This piece closes a pneumatic pallet stopper and guides its 25 mm rod. Measure from the tube's open end, where it seats.

Below that face the tube has an M52 × 1 thread 12 mm long, then a 50 mm bore from 17.6 mm down. An M4 screw from the side locks the cover at 14.5 mm. Air enters through a 3.5 mm hole at 24.5 mm and must get past. The piston's bumper, 30 to 40 mm across, stops against the cover at 25.5 mm with up to 1,963 N.

It holds a bronze bush 28 × 40 mm, a 25 × 33 × 5 mm rod seal with a 1.5 mm scraper lip, and a 47 × 1.5 mm O-ring against the bore. Above, it passes a 58 mm hole and may reach 29 mm.

Pallets hit the rod with 3,125 N sideways, 43 mm up. Fitters must be able to unscrew it. We need 6,000 a year.

The sideways blow decides the layout: the bush should reach as high as it can. I set its shoulder 17 mm above the seat, which leaves 11 mm for seal, scraper and exit in a 28 mm boss. The blow then acts 26 mm beyond the bush.

It is turned from 6061-T6 bar, with pilot, thread, bush seat and seal groove in one chucking, so that the rod runs true to the bore. The 56 mm boss leaves 14 mm of metal round the bush, or 11 mm at the flats.

The blow's 3,125 × 43 = 134 N m and the bumper's push need up to 12 kN at the seat. Tightening to 120 N m gives about 11.5 kN, so at full push one edge may gape slightly; the O-ring still seals.

Below the thread, a 48 mm neck takes the locking screw's point clear of the threads. The 49.92 mm pilot carries the O-ring above the air hole, and the nose under it is cut to 46 mm to let air past. Two milled flats take a 50 mm spanner.

The model, in FreeCAD:

```python
"""Rod cover."""

import FreeCAD as App
import Part
from FreeCAD import Vector

bore_d = 50
stroke = 20
overtravel = 0.5  # the stroke is 20 +1.4/0, and bumpers and shoulders scatter by 0.4
travel = stroke + overtravel
edge_break = 0.3
lead_in = 0.5
tube_l = 54 + stroke
lock_z = tube_l - 14.5
floor_t = 5
cover_thread_d = 52  # M52x1 holds over 8 mm; it strips at about 75 kN, 25 times the proof load
cover_pitch = 1
boss_d = 56
boss_h = 28
flats_w = 50
flats_h = 15
exit_ring_d = 29
exit_ring_depth = 0.5
exit_d = 26
cover_relief_d = 49.6
cover_relief_l = 3 * cover_pitch
neck_d = 48  # the set screw bears here
neck_w = 5
neck_top = lock_z - tube_l + neck_w / 2
pilot_d = bore_d - 0.08
pilot_end = -22.5
nose_d = 46  # passes air from the upper port
gasket_groove_d = 47.6
gasket_groove_w = 2
gasket_z = -20
bush_d = 28
bush_l = 40
bush_top = 17
bush_entry_d = 28.5
rod_seal_d = 33
scraper_h = 1.5
scraper_room_d = exit_d + 2 * scraper_h
rod_seal_groove_w = 5.5
rod_seal_top = boss_h - 4  # the scraper closes the exit just under the lowered rod's chamfer
piston_h = 21
bumper_proud = 1
piston_z = floor_t + bumper_proud + travel
shoulder_z = piston_z + piston_h
spigot_l = tube_l - shoulder_z - bumper_proud


def half_section(*corners):
    """A face to revolve about Z, from (diameter, z) corners."""
    points = [Vector(d / 2, 0, z) for d, z in corners]
    return Part.Face(Part.makePolygon(points + points[:1]))


def groove_section(d0, d1, z0, z1):
    """A rectangular half section between two diameters and two heights."""
    return half_section((d0, z0), (d1, z0), (d1, z1), (d0, z1))


def revolve(section):
    """A full turn of a half section about Z."""
    return section.revolve(Vector(0, 0, 0), Vector(0, 0, 1), 360)


neck_end = neck_top - neck_w
thread_lead = (cover_thread_d - pilot_d) / 2

# Nose, pilot, thread and boss
cover = revolve(half_section(
    (0, -spigot_l), (nose_d - 2 * lead_in, -spigot_l), (nose_d, lead_in - spigot_l), (nose_d, pilot_end),
    (pilot_d - 2 * lead_in, pilot_end), (pilot_d, pilot_end + lead_in), (pilot_d, neck_top),
    (cover_thread_d, neck_top + thread_lead), (cover_thread_d, 0), (boss_d - 2 * edge_break, 0), (boss_d, edge_break),
    (boss_d, boss_h - lead_in), (boss_d - 2 * lead_in, boss_h), (0, boss_h)))

# Thread relief, set screw neck and gasket groove
cover = cover.cut(revolve(groove_section(cover_relief_d, boss_d, -cover_relief_l, 0)))
cover = cover.cut(revolve(groove_section(neck_d, boss_d, neck_end, neck_top)))
cover = cover.cut(revolve(groove_section(
    gasket_groove_d, boss_d, gasket_z - gasket_groove_w / 2, gasket_z + gasket_groove_w / 2)))

# Bush seat with its entry and shoulder, the rod's exit and the ring round it
cover = cover.cut(revolve(half_section(
    (0, -spigot_l), (bush_entry_d + 2 * lead_in, -spigot_l), (bush_entry_d, lead_in - spigot_l),
    (bush_entry_d, bush_top - bush_l - 2 * lead_in), (bush_d, bush_top - bush_l), (bush_d, bush_top), (exit_d, bush_top),
    (exit_d, boss_h - exit_ring_depth), (exit_ring_d - 2 * exit_ring_depth, boss_h - exit_ring_depth),
    (exit_ring_d, boss_h), (0, boss_h))))

# Rod seal groove, and the room for the scraper lip
cover = cover.cut(revolve(groove_section(exit_d, rod_seal_d, rod_seal_top - rod_seal_groove_w, rod_seal_top)))
cover = cover.cut(revolve(half_section(
    (exit_d, rod_seal_top), (scraper_room_d, rod_seal_top), (exit_d, rod_seal_top + scraper_h))))

# Wrench flats
flat_depth = boss_d - flats_w
for x in (flats_w / 2, -flats_w / 2 - flat_depth):
    cover = cover.cut(Part.makeBox(flat_depth, boss_d, flats_h, Vector(x, -boss_d / 2, boss_h - flats_h)))

result = cover.removeSplitter()
Part.show(result)
```
